We need a cross member under the deck of a benchtop machine, to hold the front end of the bed on which its table slides. Datum: machine centreline, y back from the base's front, z up from the bench.

The deck's underside is at z 118 and the bed's top face at z 98. The side walls' inner faces stand at x ±268, and are coated after welding; M5 screws come through them at y 44 and 61, z 108. The bed's two M6 screws come from below at x ±38, y 55. Two M3 posts for a cover stand on the deck at x ±60, y 55. A control panel ends at y 32, and the deck's opening begins at y 70.

With the table forward, the bed screws pull down 120 N together. Sag repeats and can be taught out, up to 0.3 mm. Yearly need: 100.

Deck and bed fix the height at 20 mm, and panel and opening leave 38 mm of depth. A 35 × 20 flat bar of 6061-T6 fits with no milling: it is sawn to length, drilled and tapped in a jig, and anodised.

The length is 535.2 mm, which leaves 0.4 mm at each end for the coating and weld distortion of the walls.

With its ends taken as free to tilt, 60 N at each bed screw bends it by 60 × 229.6² × (3 × 535.2 − 4 × 229.6)/(6 × 69,000 × 23,333) = 0.23 mm. That is within the 0.3 allowed, but it is no small share of it.

The M6 threads go right through, so the bed's screws can't bottom in them. The M3 threads are 6 mm deep from the top. Each end has two M5 threads, 12 mm deep and 17 mm apart, so the bar can't roll about a single screw.

The part in build123d (millimetres):

```python
"""Front bearer."""

import itertools
from build123d import *

BASE_W = 540
DECK = 120
SHEET = 2
WALL_X = BASE_W / 2 - SHEET
SHELL_PLAY = 0.4  # a side, round all that goes into a welded and coated shell
BEARER_X = WALL_X - SHELL_PLAY
UNDER = DECK - SHEET
BEARER_T = 20
FRONT_BEARER_YS = (35, 70)
BEARER_Z = UNDER - BEARER_T
BEARER_MID = UNDER - BEARER_T / 2
FRONT_WALL_SCREW_YS = (44, 61)
BED_SCREW_X = 38
BED_SCREW_YS = (55, 549)
POST_X = 60
THREAD = {3: 0.5, 4: 0.7, 5: 0.8, 6: 1, 8: 1.25}
CLEAR = {3: 3.4, 4: 4.5, 5: 5.5, 6: 6.6, 8: 9}
COUNTERBORE = {3: 6, 4: 8, 5: 10, 6: 11}
COUNTERSINK = {3: 6.8, 4: 9}
LEAD_IN = 0.5
UP = (0, 0, 1)
DOWN = (0, 0, -1)
CUT = Mode.SUBTRACT
STANDING = (Align.CENTER, Align.CENTER, Align.MIN)


def both(v):
    return (-v, v)


def mid(pair):
    return (pair[0] + pair[1]) / 2


def grid(*axes):
    """Every point that the given x, y and z values make."""
    return list(itertools.product(*[(a,) if isinstance(a, (int, float)) else a for a in axes]))


def at(point, way=UP, x=None):
    return Location(Plane(origin=point, z_dir=way, x_dir=x))


def block(xs, ys, zs, mode=Mode.ADD):
    with Locations((mid(xs), mid(ys), mid(zs))):
        Box(*(abs(b - a) for a, b in (xs, ys, zs)), mode=mode)


def hole(kind, size, points, way, depth, blind=False, sink=0, pitch=None):
    """Holes from the points along way. plain, reamed, seat and groove take a diameter; clear, countersunk and tapped a thread size."""
    d = CLEAR[size] if kind in ("clear", "countersunk") else size
    with Locations(*[at(p, way) for p in points]):
        if depth:
            Cylinder(d / 2, depth, align=STANDING, mode=CUT)
        if sink:
            Cylinder(COUNTERBORE[size] / 2, sink, align=STANDING, mode=CUT)
        if kind in ("countersunk", "seat", "reamed"):
            mouth = COUNTERSINK[size] if kind == "countersunk" else d + 2 * LEAD_IN
            Cone(mouth / 2, d / 2, (mouth - d) / 2, align=STANDING, mode=CUT)
        if blind and kind == "tapped":
            Cylinder((size - THREAD[size]) / 2, depth + 3 * THREAD[size], align=STANDING, mode=CUT)


with BuildPart() as bearer:
    block(both(BEARER_X), FRONT_BEARER_YS, (BEARER_Z, UNDER))
    hole("tapped", 6, grid(both(BED_SCREW_X), BED_SCREW_YS[0], BEARER_Z), UP, BEARER_T)
    hole("tapped", 3, grid(both(POST_X), BED_SCREW_YS[0], UNDER), DOWN, 6, blind=True)
    for side in (-1, 1):
        hole("tapped", 5, grid(side * BEARER_X, FRONT_WALL_SCREW_YS, BEARER_MID), (-side, 0, 0), 12, blind=True)

result = bearer.part
```
